In a track tensioner, a coil spring pushes a sliding yoke forward, and the yoke carries the idler. This piece sits on the yoke, centres the spring and ends the recoil before the coils close.

- Datum: the yoke's spring face. The yoke is 12 thick with a 20.3 hole on the spring's axis.
- The spring is of 12 mm wire, 72 outside, and 93 long at rest from the datum to its seat.
- On the same axis a hexagon bolt head, 24 across flats, faces the yoke. Its top is 71 from the datum.
- The yoke may move back 14, then must stop solid on that head.
- Spring force at the stop: 6.4 kN.
- 40 a year, in grit and water, never lubricated.

The stop sets the length: 71 less 14 of recoil leaves a stem reaching 57 mm from the yoke. It is 26 in diameter, so its chamfered end still covers the 24 mm bolt head. If the whole 6.4 kN went through it, the 452 mm² of that end would see 14 MPa.

At the yoke a 46 mm shoulder, 12 high, centres the spring, whose bore is 72 - 24 = 48. Its front edge is chamfered by 2 so the first coil finds its way on. Beyond that the stem is slim and stays well clear of the coils.

A 20 mm spigot locates the piece in the yoke. It goes in 8 of the 12 mm, which leaves a 4 mm recess at the back for the weld. All of it is round on one axis, so it is turned from S355 bar, which welds readily to the plate yoke, and painted with it.

The model, in FreeCAD:

```python
"""Spring guide."""

import FreeCAD as App
import Part
from FreeCAD import Vector

HEXAGON = {8: (13, 5.3), 10: (16, 6.4), 12: (18, 7.5), 16: (24, 10), 24: (36, 15)}
YOKE_T = 12
SPRING_FITTED = 93
RECOIL = 14
SPRING_PILOT = (46, 12)
GUIDE_D = 26
GUIDE_PILOT = 20
GUIDE_L = SPRING_FITTED - SPRING_PILOT[1] - HEXAGON[16][1] - RECOIL  # it stops on the tension bolt's head


def section(corners):
    """The half section of a turned piece, from (diameter, z) corners."""
    points = [Vector(d / 2, 0, z) for d, z in corners]
    return Part.Face(Part.makePolygon(points + points[:1]))


pilot, high = SPRING_PILOT
guide = section([(0, 4 - YOKE_T), (GUIDE_PILOT - 2, 4 - YOKE_T), (GUIDE_PILOT, 5 - YOKE_T), (GUIDE_PILOT, 0), (pilot, 0), (pilot, high - 2), (pilot - 4, high),
                 (GUIDE_D, high), (GUIDE_D, GUIDE_L - 1), (GUIDE_D - 2, GUIDE_L), (0, GUIDE_L)]).revolve(Vector(0, 0, 0), Vector(0, 0, 1), 360)

result = guide
Part.show(result)
```
